The last piece of a robot arm turns with the sixth axis and carries the tool. All heights run along that axis, from where it crosses the fifth.

- Tool side: ISO 9409-1-50-4-M6 with its face at 118 mm: four M6 on a 50 mm circle, 63 mm pilot and 31.5 mm recess, both 6 deep, and a 6 mm dowel hole.
- Drive side: a 51.9 mm output flange with its face at 104 mm, eight M3 on a 44 mm circle, a 3 mm dowel, and a boss 16 mm across and 3 high.
- The standing gear is 70 mm across; its screw heads reach 94 mm. The standing housing, 75 mm across, ends at 79 mm.
- Six thin cores, 0.7 mm each, arrive through the centre and end at an M8 × 0.5 socket with a 10 mm head, reachable from the side.
- Load: a 5 kg payload, and up to 40 N m when a brake stops it.
- Splashes and frequent tool changes. Make 120 a year.

Only 14 mm lie between the drive's flange and the tool's face, and both screw patterns have to share them. I put the eight M3 screws in from the tool side, in counterbores 8 mm deep, which leaves 6 mm under their heads. They sit at 22.5° to the four M6 threads, so the holes pass each other.

The piece is turned from 6061, because pilot, recess and flange seat must run true to one another, then milled and drilled. A skirt 75 mm across reaches back over the gear to 79.6 mm. Its bore of 71 mm clears the gear by 0.5 mm all round and leaves a 2 mm wall. The screw heads have 1 mm of air.

The leads leave the centre through a groove 8 mm wide and 5.5 deep, cut from behind, so the tool's recess keeps a closed 2.5 mm floor. The groove ends in a 10 mm well behind the socket, which screws into a flat spot in the rim. The well stops 25.5 mm from the axis, inside the 52 mm bore that takes the flange, so the flange covers it. Centred 26 mm out, close behind the socket, it would be open toward the standing gear for 5 mm beyond the flange's edge: splashes that pass the 0.6 mm seam could reach the socket's back and, along the groove, the drive's centre, and a slack core could drop onto the screw heads. Instead the socket's hole runs on inward to the well. Over the flange's face that leaves a way 3.5 mm high, and the six cores make a bundle of 2.1 mm. Only the flange's fit, 0.05 mm wide, still leads from the gear to the hole. A film of grease on the flange's rim fills it at assembly, and the bore wipes the surplus away from the screwed face. Anodising protects the surface between tool changes.

The model, in CadQuery:

```python
"""Tool end."""

import math
import cadquery as cq

PITCH = {2.5: 0.45, 3: 0.5, 4: 0.7, 5: 0.8, 6: 1, 8: 1.25, 10: 1.5}
CLEAR = {2.5: 2.9, 3: 3.4, 4: 4.5, 5: 5.5, 6: 6.6, 8: 9, 10: 11}
LEAD_IN = 0.5
SEAM = 0.6  # running gap between two links
TOOL_LENGTH = 118
EIGHT_ANGLES = [22.5 + 45 * k for k in range(8)]
FLANGE_ANGLES = [45 + 90 * k for k in range(4)]
DOWEL_D = 3


class SMALL:
    """One size of joint drive. z runs toward the output, from the face on which the gear is screwed down"""

    gear_d = 70  # strain wave gear, hat type, with its crossed roller bearing
    ring_h = 16.5
    gear_h = 23.5
    out_d = 50
    out_pcd = 44
    dowel_angle = 90
    screw = 3
    flange_t = 6
    tube_d = 10

    face = gear_h + flange_t
    flange_d = out_d + 2
    boss_d = tube_d + 6


class WRIST:
    """A housing for two drives whose axes cross at its origin: the barrel points along y, the leg along z, and the cap closes the barrel's back."""

    drive = SMALL
    r = 37.5
    leg = 79
    leg_out = 104  # to the output flange's face


LINK_WEB = 6
TOOL_PILOT, TOOL_RECESS, TOOL_PCD, TOOL_SCREW, TOOL_DOWEL, TOOL_DEPTH, TOOL_THREAD, TOOL_DOWEL_DEPTH = 63, 31.5, 50, 6, 6, 6, 8, 9
TOOL_SOCKET, TOOL_SOCKET_HEAD, TOOL_SOCKET_AT = (8, 0.5, 5), (10, 7), (35.5, 103.5)  # in the rim: thread, pitch and length; its head; radius and z of its seat
TOOL_WAY, TOOL_WELL = (8, 5.5, 20.5), 10  # groove for its lead: width, depth and length, and the well at its end, which stays inside the flange's bore


def polar(diameter, angles):
    return [(diameter / 2 * math.cos(math.radians(a)), diameter / 2 * math.sin(math.radians(a))) for a in angles]


def broken(points):
    """A turned outline of (diameter, z) corners; a third number breaks that corner with a chamfer."""
    out = []
    for k, p in enumerate(points):
        here = cq.Vector(p[0] / 2, p[1])
        if len(p) == 2:
            out.append((p[0], p[1]))
            continue
        for q in (points[k - 1], points[(k + 1) % len(points)]):
            cut = here + (cq.Vector(q[0] / 2, q[1]) - here).normalized() * p[2]
            out.append((round(2 * cut.x, 4), round(cut.y, 4)))
    return out


def turned(points):
    outline = [(d / 2, z) for d, z in broken(points)]
    return cq.Workplane("XZ").polyline(outline).close().revolve(360, (0, 0, 0), (0, 1, 0))


def tap_depths(size, length):
    """Depth of the thread and of the drilled hole for a screw that goes in by length."""
    return length + 1.5 * PITCH[size], length + 3.5 * PITCH[size]


def blind_thread(size, length):
    """A tapped hole from z = 0 downward, with the drill's run-out."""
    thread, drilled = tap_depths(size, length)
    core = round(size - PITCH[size], 2 if size < 3 else 1)
    return turned([(0, 0), (size, 0), (size, -thread), (core, -thread), (core, -drilled), (0, -drilled - 0.3 * core)])


def blind_dowel_hole(size, depth):
    """From z = 0 downward; the reamer stops short of the floor."""
    return turned([(0, 0), (size, 0), (size, 0.5 - depth), (size - 0.2, 0.5 - depth), (size - 0.2, -depth), (0, -depth)])


def over_gear(m):
    """The inside of a cup that covers the gear in a module's leg, from the web to the mouth."""
    d = m.drive
    heads = m.leg_out - d.face + d.ring_h + d.screw + 1
    return [(d.flange_d, m.leg_out), (d.flange_d, heads, LEAD_IN), (d.gear_d + 1, heads), (d.gear_d + 1, m.leg + SEAM)]


TOOL_SHOULDER, TOOL_ROOM = TOOL_LENGTH - TOOL_DEPTH, WRIST.leg_out + TOOL_WAY[1]
TOOL_END = [(2 * WRIST.r, WRIST.leg + SEAM, 0.3), (2 * WRIST.r, TOOL_SHOULDER, 2), (TOOL_PILOT - 0.02, TOOL_SHOULDER), (TOOL_PILOT - 0.02, TOOL_LENGTH, LEAD_IN), (TOOL_RECESS, TOOL_LENGTH, LEAD_IN),
            (TOOL_RECESS, TOOL_SHOULDER), (0, TOOL_SHOULDER), (0, TOOL_ROOM), (SMALL.boss_d + 2, TOOL_ROOM), (SMALL.boss_d + 2, WRIST.leg_out), *over_gear(WRIST)]
TOOL_SOCKET_SEAT = cq.Workplane("YZ", origin=(-TOOL_SOCKET_AT[0], 0, TOOL_SOCKET_AT[1]))
TOOL_SOCKET_HOLE = TOOL_SOCKET_AT[0] - TOOL_WAY[2]

part = (
    turned(TOOL_END)
    .copyWorkplane(cq.Workplane("XY", origin=(0, 0, TOOL_LENGTH)))
    .pushPoints(polar(SMALL.out_pcd, EIGHT_ANGLES))
    .cboreHole(CLEAR[3], 6, TOOL_LENGTH - WRIST.leg_out - LINK_WEB, TOOL_LENGTH - WRIST.leg_out)
    .pushPoints(polar(SMALL.out_pcd, [SMALL.dowel_angle]))
    .hole(DOWEL_D, TOOL_LENGTH - WRIST.leg_out)
)
for x, y in polar(TOOL_PCD, FLANGE_ANGLES):
    part = part.cut(blind_thread(TOOL_SCREW, TOOL_THREAD).translate((x, y, TOOL_LENGTH)))
part = part.cut(blind_dowel_hole(TOOL_DOWEL, TOOL_DOWEL_DEPTH).translate((TOOL_PCD / 2, 0, TOOL_LENGTH)))

wide, _, reach = TOOL_WAY
groove = (  # the lead's groove runs out through the recess' wall
    cq.Workplane("XY", origin=(0, 0, TOOL_ROOM))
    .pushPoints([(-reach / 2, 0)])
    .slot2D(reach + wide, wide)
    .extrude(WRIST.leg - TOOL_ROOM)
    .pushPoints([(-reach, 0)])
    .circle(TOOL_WELL / 2)
    .extrude(WRIST.leg - TOOL_ROOM)
)
part = part.cut(groove)
part = part.cut(TOOL_SOCKET_SEAT.circle(TOOL_SOCKET_HEAD[0] / 2 + 0.5).extrude(-5))
part = part.cut(TOOL_SOCKET_SEAT.circle(TOOL_SOCKET[0] / 2).extrude(TOOL_SOCKET_HOLE))

result = part
```
